- Keeps dust off the polished face of a fibre plug until it is plugged in; pulled off by hand and reusable.
- Datum: plug's nose tip x = 0, x rearward, z up from the axis; mm.
- Nose to grip: 9.54 × 4.95, hard plastic. A key 2.5 wide, x 1 to 7, rises to z 3.125. The cap must go on with the key up or down.
- Ferrule: 6.4 × 2.5, stands out to x −1. Its face must never be touched.
- Behind: a sliding sleeve starts at x 7.5 and must not be pushed.
- Dry indoor air; no water sealing.
- 160,000 a year.

A soft cap can grip without a latch, so I mould it in TPE over a single core.

The pocket clears the nose by 0.05 mm a side and opens at 0.5° towards its mouth. Gripping over the whole surface would make the force depend on every wall, so four narrow ribs above and below do it, squeezing the nose by 0.1 to 0.15 mm each. Key slots on both faces let it go on either way up.

The nose tip seats on a shoulder at x 0. Beyond it a tapering hollow reaches to x −4.5, 3.5 mm past the ferrule's face. The cap's rear edge stops at x 7.3, 0.2 mm short of the sleeve.

Outside it is 13.4 × 8.2 mm and narrows to an upright blade 2.6 mm wide. Two nail grooves, 0.3 mm deep, help the pull. Where they cross the key slots the wall is only 0.56 mm, its thinnest place.

The model, in FreeCAD:

```python
"""Dust cap."""

import math

import FreeCAD as App
import Part
from FreeCAD import Vector

DRAFT = 0.5
PLAY = 0.1  # where pieces slip together
NOSE_W = 9.54
NOSE_H = 4.95
KEY_W = 2.5
KEYED_H = 5.6
KEY_Z = KEYED_H - NOSE_H / 2
ROOM = (7.3, 3.3)
CAP_TIP, CAP_KNEE, CAP_END, CAP, CAP_POINT = -6, -1.5, 7.3, (13.4, 8.2), (2.6, 7)
CAP_GRIP = 0.1
CAP_RIB_Y = 3.2
SHARP = 0.001  # corner radius that is as good as sharp


def rounded(x, y, z, r, turn=0, reach=0):
    """An outline at x with corners of radius r centred on (+-y, +-z).

    The corners meet the sides at the angle turn; unless that is 0, the sides
    are bowed and reach out to +-reach.
    """
    flat, middle, side = [
        (y + r * math.cos(a), z + r * math.sin(a))
        for a in (math.pi / 2, (math.pi / 2 + turn) / 2, turn)
    ]

    def at(point, sy, sz):
        return Vector(x, sy * point[0], sz * point[1])

    def upright(sy, sz):
        start, end = at(side, sy, sz), at(side, sy, -sz)
        if turn:
            return Part.Arc(start, Vector(x, sy * reach, 0), end)
        return Part.LineSegment(start, end)

    curves = [
        Part.Arc(at(flat, 1, -1), at(middle, 1, -1), at(side, 1, -1)),
        upright(1, -1),
        Part.Arc(at(side, 1, 1), at(middle, 1, 1), at(flat, 1, 1)),
        Part.LineSegment(at(flat, 1, 1), at(flat, -1, 1)),
        Part.Arc(at(flat, -1, 1), at(middle, -1, 1), at(side, -1, 1)),
        upright(-1, 1),
        Part.Arc(at(side, -1, -1), at(middle, -1, -1), at(flat, -1, -1)),
        Part.LineSegment(at(flat, -1, -1), at(flat, 1, -1)),
    ]
    return Part.Wire([curve.toShape() for curve in curves])


def arched(x, w, h, bow=1):
    """The cap's outline at x: flat above and below, with bowed sides."""
    r = 0.6
    side_r = (h**2 / 4 + bow**2) / (2 * bow)
    side_y = w / 2 - side_r
    z = h / 2 - r
    run = math.sqrt((side_r - r) ** 2 - z**2)
    return rounded(x, side_y + run, z, r, math.atan2(z, run), w / 2)


def flared(w, h, r):
    """A w by h pocket from x = 0 to the cap's end, widening by the draft."""
    y, z = w / 2 - r, h / 2 - r
    flare = CAP_END * math.tan(math.radians(DRAFT))
    return Part.makeLoft(
        [rounded(0, y, z, r), rounded(CAP_END, y, z, r + flare)], True, True
    )


def rectangle(x, w, h):
    """A centred rectangle across the plug at x."""
    corners = [(-1, -1), (1, -1), (1, 1), (-1, 1), (-1, -1)]
    return Part.makePolygon([Vector(x, sy * w / 2, sz * h / 2) for sy, sz in corners])


rib = NOSE_H / 2 - CAP_GRIP
sections = [
    arched(x, *size)
    for x, size in ((CAP_TIP, (*CAP_POINT, 0.3)), (CAP_KNEE, CAP), (CAP_END, CAP))
]
cap = Part.makeLoft(sections, True, True)

# nail grips
for z in (CAP[1] / 2, -CAP[1] / 2):
    cap = cap.cut(Part.makeBox(1, 7, 0.6, Vector(0.5, -3.5, z - 0.3)))

# just clear of the nose, with room for the key either way up
cap = cap.cut(flared(NOSE_W + PLAY, NOSE_H + PLAY, 0.4))
cap = cap.cut(flared(KEY_W + 2 * PLAY, 2 * (KEY_Z + PLAY), SHARP))

# ribs that grip the nose
profile = [
    (0, rib - 0.05),
    (CAP_END - 2, rib),
    (CAP_END - 0.5, NOSE_H / 2 + PLAY),
    (0, NOSE_H / 2 + PLAY),
    (0, rib - 0.05),
]
ribs = Part.Face(
    Part.makePolygon([Vector(x, CAP_RIB_Y - 0.4, z) for x, z in profile])
).extrude(Vector(0, 0.8, 0))
ribs = ribs.fuse(ribs.mirror(Vector(0, 0, 0), Vector(0, 1, 0)))
ribs = ribs.fuse(ribs.mirror(Vector(0, 0, 0), Vector(0, 0, 1)))
cap = cap.fuse(ribs)

# clear of the ferrule's face
cap = cap.cut(
    Part.makeLoft(
        [
            rectangle(0, NOSE_W - 1, ROOM[1]),
            rectangle(CAP_TIP + 1.5, CAP_POINT[0] + 1.5, ROOM[1] - 0.3),
        ],
        True,
        True,
    )
)

result = cap.removeSplitter()
Part.show(result)
```
